- Upper of two plates that form the hexagonal body of a six-legged lab robot. Five a year, used indoors.
- Datum: body centre. Six hip servos stand under the plate, their axes at radius 115 mm, headings 0, 60 ... 300 degrees.
- Each servo has four M2 threads in its top face, at radii 86 and 99, 10 either side of its heading. Its 20 mm horn comes up past the plate.
- A leg's yoke sweeps 2.65 mm above the servos' top faces.
- Ten M3 spacers: radius 97, 20 either side of headings 30, 90, 150, 210 and 330.
- A stop button with a 16 mm threaded neck at radius 88, heading 150.
- At heading 270 a drawer with a lithium battery slides in under the plate. The battery's top is 5 mm below the plate, its strap 4 mm and the drawer's front block 0.5 mm.
- At heading 90 a switch panel stands 0.2 mm below the plate, at radius 95 to 97.
- Hands must reach plugs and boards in the middle, over about 95 mm.
- Users want spare M3 holes for instruments.
- Worst loads in the plate's plane at one servo: 94 N, and a twist of 4.5 N m when the servo stalls, half of it on this plate.

The leg load lies in the plate's plane, so a thin, stiff sheet is enough. I use 2 mm phenolic laminate, which leaves 0.65 mm under the sweeping yokes. Routing suits a flat part with many holes at five a year.

The outline is a hexagon 214 mm across flats, with its corners at the servos. Each corner is notched to a 10.5 mm radius round the servo's axis, 0.5 mm clear of the horn.

Four countersunk M2 screws hold each servo. At 94 / 4 = 23.5 N each, on the 0.85 mm of straight hole left below the countersink, the bearing stress is 23.5 / (2 x 0.85) = 14 MPa. A stalled servo's twist adds more: the screws lie 11.9 mm from their common middle, so each takes 2250 / (4 x 11.9) = 47 N. The 94 N comes in at the servo's axis, 22.5 mm from that middle, so with the leg swung aside it twists the servo too, by up to 94 x 22.5 / (4 x 11.9) = 44 N on each screw. All three together are at most 115 N, or 115 / (2 x 0.85) = 68 MPa. The laminate bears over 100 MPa.

The middle is open, 104 mm across flats, with 3 mm corner radii that a router can cut. That leaves a ring 55 mm wide. It carries three rows of three 3.2 mm holes along five of its sides, less two where the stop button sits and the outer middle one at heading 90, which the switch panel would block from below. Heading 270 has none: the lithium battery lies only 5 mm below the plate there, and a long screw could pierce it or jam its drawer. Of the 42 holes, ten take the spacers and 32 are for instruments.

The part in CadQuery (millimetres):

```python
"""Top plate. The origin is on the body's axis, in the plate's underside, 16 above the body centre."""

import cadquery as cq
from math import cos, radians, sin

M2_FREE = 2.2
M3_FREE = 3.2
M2_SINK = 4.5                                   # ISO 10642 head
CASE_ROWS = (-16, -29)
CASE_HALF = 10
CASE_HOLES = [(x, s * CASE_HALF) for x in CASE_ROWS for s in (-1, 1)]
BODY_FLAT, OPENING_FLAT, PLATE_T = 107, 52, 2
OPENING_CORNER = 3
HIP_R, HIP_NOTCH = 115, 21
GRID_ROWS, GRID_PITCH = (60, 78, 97), 20
PANEL_SIDE, STOP_SIDE, SWITCH_SIDE = 270, 150, 90      # the battery's drawer, the stop button and the switch panel
SIDES = range(30, 360, 60)
STOP_R = 88
STOP_HOLE = 16.2


def polar(r, angle, across=0):
    """The point r out along a heading, and across to its left."""
    c, s = cos(radians(angle)), sin(radians(angle))
    return r * c - across * s, r * s + across * c


HIP_SCREWS = [polar(HIP_R + x, a, y) for a in range(0, 360, 60) for x, y in CASE_HOLES]
STOP_AT = polar(STOP_R, STOP_SIDE)
# No holes over the battery's drawer, at the stop button or over the switch panel
TOP_HOLES = [polar(r, a, k * GRID_PITCH) for a in SIDES if a != PANEL_SIDE for r in GRID_ROWS for k in (-1, 0, 1)
             if not (a == STOP_SIDE and k == 0 and r > GRID_ROWS[0]) and not (a == SWITCH_SIDE and k == 0 and r == GRID_ROWS[-1])]


def plate_outline():
    """The hexagon of both plates, notched at each corner for a swing servo's horn."""
    return (
        cq.Workplane("XY")
        .polygon(6, 2 * BODY_FLAT / cos(radians(30)))
        .extrude(PLATE_T)
        .polarArray(HIP_R + HIP_NOTCH, 0, 360, 6)
        .slot2D(3 * HIP_NOTCH, HIP_NOTCH)
        .cutBlind(PLATE_T)
    )


opening = (
    cq.Workplane("XY")
    .polygon(6, 2 * OPENING_FLAT / cos(radians(30)))
    .extrude(PLATE_T)
    .edges("|Z")
    .fillet(OPENING_CORNER)
)

plate = (
    plate_outline()
    .cut(opening)
    .faces(">Z")
    .workplane(origin=(0, 0, 0))
    .pushPoints([STOP_AT])
    .hole(STOP_HOLE)
    .pushPoints(TOP_HOLES)
    .hole(M3_FREE)
    .pushPoints(HIP_SCREWS)
    .cskHole(M2_FREE, M2_SINK, 90)
)

result = plate
```
